Drives the carriage of a 635 mm slide from a motor at one end. Positions are from the rail's drive end.

- Coupling: 7.938 mm shaft ending at −44.5, flat 22.4 long and 7.11 across
- Two bearings of 10 mm bore, −7.2 to 0.8 and 25 to 33, clamped with the spacer between them by a 2 mm washer and an 8 mm M10 x 1 locknut in front
- Polymer nut on 15.875 mm outside, 12.2 root: right hand, four starts, lead 12.7, flanks 15 degrees; it works from 43 to 630
- Crests turn in polymer cradles of 16.1 mm bore
- Must go in from the far end and stay within 635
- 445 N either way, 2.17 N m, up to 2,360 rpm
- Dry, no grease
- 2,000 a year

The crests are a bearing surface, so the screw starts as 15.875 mm bright bar, already round and to size. Stainless 303 cuts cleanly and doesn't rust without oil. The thread is cut from 39.5 to 630, its crests are bevelled 0.1 mm so that they don't scrape the cradles, and it is buffed and PTFE coated.

Diameters step down toward the motor so that the screw goes through the bearings from behind: a 12 mm neck, the 10 mm journal, the M10 x 1 thread, then the shaft. The neck's step at 33 is the shoulder that the locknut clamps against. A 2 mm undercut, 8.6 across, separates thread and journal.

Taken as a round bar of only 7.11 mm, the shaft sees 16 × 2,170 / (π × 7.11³) = 31 MPa in torsion, which is low for this steel.

The far end is a 12 mm stub, just under the thread's root, ending at 634. A 60 degree centre hole in it takes the tailstock while the long thread is cut.

CAD program (build123d, mm):

```python
"""Lead screw. Along z, with z = 0 at the rail's input end."""

from math import radians, tan
from build123d import *
from build123d.topology import SkipClean

SCREW_D, ROOT_D, PITCH, STARTS = 15.875, 12.2, 3.175, 4
LEAD = PITCH * STARTS
FLANK, GROOVE_FLOOR, CREST_EDGE = 15, 1.03, 0.1  # half angle of the thread, width of its root, and bevel on its crests and the nut's
THREAD_FROM, STRETCH_PITCHES, STRETCHES = 39.5, 3, 62
THREAD_TO = THREAD_FROM + STRETCHES * STRETCH_PITCHES * PITCH
SCREW_END, STUB_D = 634, 12
CENTRE_D = 3  # 60 degree centre hole in the far end
SHAFT_D, SHAFT_END = 7.938, -44.5  # 5/16 inch for the coupling
FLAT_L, FLAT_ACROSS = 22.4, 7.11  # on the +y side
LOCK_D = 10
LOCK_FROM = -18.5
UNDERCUT_D, UNDERCUT_FROM, UNDERCUT_W = 8.6, -7.7, 2
EDGE = 0.4  # lead-in chamfers
BEARING_BORE = 10
HOUSING_TO = 33
FROM_BELOW = (Align.CENTER, Align.CENTER, Align.MIN)


def slope(angle):
    return tan(radians(angle))


def groove_half(radius):
    """Half the width of the screw's groove."""
    return GROOVE_FLOOR / 2 + (radius - ROOT_D / 2) * slope(FLANK)


def helical(turns, flank):
    """A right-hand ridge or groove about z; flank lists radius and half width, from the inside out."""
    with BuildPart() as helix:
        with BuildSketch(Plane.XZ):
            Polygon(*[(r, -half) for r, half in flank], *reversed(flank), align=None)
        sweep(path=Edge.make_helix(LEAD, LEAD * turns, flank[0][0]), is_frenet=True)
    return helix.part


def threaded_bar():
    """One short stretch of the thread, repeated along z."""
    stretch, bevel = STRETCH_PITCHES * PITCH, SCREW_D / 2 - CREST_EDGE
    groove = helical(1, [(ROOT_D / 2, GROOVE_FLOOR / 2), (bevel, groove_half(bevel)), (bevel + EDGE, groove_half(bevel) + EDGE)])
    with BuildPart() as bar:
        Cylinder(SCREW_D / 2, stretch, align=FROM_BELOW, rotation=(0, 0, 20))
        with Locations([(0, 0, k * PITCH) for k in range(-STARTS, STRETCH_PITCHES + 1)]):
            add(groove, mode=Mode.SUBTRACT)
    first, last = bar.faces().filter_by(Plane.XY).sort_by(Axis.Z)
    places = [Pos(0, 0, k * stretch) for k in range(STRETCHES)]
    return Solid(Shell([first, places[-1] * last, *[place * face for place in places for face in bar.faces() if face not in (first, last)]]))


shaft, journal, stub = SHAFT_D / 2, BEARING_BORE / 2, STUB_D / 2
lead_in = SCREW_D / 2 + 1 - stub
with SkipClean(), BuildPart() as screw:
    with Locations((0, 0, THREAD_FROM)):
        add(threaded_bar())
    with BuildSketch(Plane.XZ):
        Polygon((stub, THREAD_FROM - 0.2), (stub + lead_in, THREAD_FROM - 0.2), (stub + lead_in, THREAD_FROM - 0.2 + lead_in), align=None)
        Polygon((stub, THREAD_TO + 0.2), (stub + lead_in, THREAD_TO + 0.2 - lead_in), (stub + lead_in, THREAD_TO + 0.2), align=None)
    revolve(axis=Axis.Z, mode=Mode.SUBTRACT)
    # input end: shaft, locknut thread, undercut, journal and shoulder
    with BuildSketch(Plane.XZ):
        Polygon((0, SHAFT_END), (shaft - EDGE, SHAFT_END), (shaft, SHAFT_END + EDGE), (shaft, LOCK_FROM),
                (LOCK_D / 2 - 2 * EDGE, LOCK_FROM), (LOCK_D / 2, LOCK_FROM + 2 * EDGE), (LOCK_D / 2, UNDERCUT_FROM),
                (UNDERCUT_D / 2, UNDERCUT_FROM), (UNDERCUT_D / 2, UNDERCUT_FROM + UNDERCUT_W), (journal, UNDERCUT_FROM + UNDERCUT_W),
                (journal, HOUSING_TO), (stub, HOUSING_TO), (stub, THREAD_FROM), (0, THREAD_FROM), align=None)
        Polygon((0, THREAD_TO), (stub, THREAD_TO), (stub, SCREW_END - EDGE), (stub - EDGE, SCREW_END),
                (CENTRE_D / 2, SCREW_END), (0, SCREW_END - CENTRE_D / 2 / slope(30)), align=None)
    revolve(axis=Axis.Z)
    with Locations((0, FLAT_ACROSS - shaft, SHAFT_END)):
        Box(SHAFT_D, SHAFT_D, FLAT_L, align=(Align.CENTER, Align.MIN, Align.MIN), mode=Mode.SUBTRACT)

result = screw.part
```
